A 6 mm plywood floor in a survey drone spans 308 mm between the inner faces of two side tubes, to whose tops it is glued; the tubes are 15 mm deep. Under it two stiffeners share 15.6 kg of batteries, spread over the middle 272 mm, which a landing at 5.6 g turns into 430 N each. More than 60 mm is free below the floor, the weight of every piece counts, and the maker needs 80 a year.

The 430 N over 272 mm of a 308 mm span bends the rib with about 18.5 N m at its middle. An upright strip of 6 mm plywood, 40 mm deep, has a section modulus of 1,600 mm³ and bears 11.6 MPa there even without help from the floor. That leaves a wide margin for harder landings, and the floor's own material makes a sound glue joint along the top edge.

Bending falls off toward the tubes, so the depth does too: 40 mm over the middle half, then a straight taper to 15 mm at the ends, the depth of the tubes. The rib is 307 mm long. It stops 0.5 mm short of each tube, so it drops in without fitting. Both gaps must then be filled with thickened epoxy: each end hands its 215 N to the tube's side over 6 x 15 mm, at 2.4 MPa in shear. The glued floor alone can't be trusted with that load. It would pull on the joint with an average of 2 MPa over the last 17.5 mm, beyond the batteries, and plywood's plies can part at about that.

The outline is six straight cuts by laser.

The model, in FreeCAD:

```python
"""Floor rib."""

import FreeCAD as App
import Part
from FreeCAD import Vector

PLY = 6
LONGERON = (20, 15, 1.2)
LONGERON_X = 164
FLOOR_RIB = 40


def plate(points, thickness):
    outline = Part.makePolygon([Vector(x, y, -thickness / 2) for x, y in points + points[:1]])
    return Part.Face(outline).extrude(Vector(0, 0, thickness))


def make_floor_rib():
    """Bonded under the packs' floor, from longeron to longeron."""
    half = LONGERON_X - LONGERON[0] / 2 - 0.5
    outline = [(half, 0), (-half, 0), (-half, -LONGERON[1]), (-half / 2, -FLOOR_RIB), (half / 2, -FLOOR_RIB), (half, -LONGERON[1])]
    return plate(outline, PLY)


result = make_floor_rib()
Part.show(result)
```
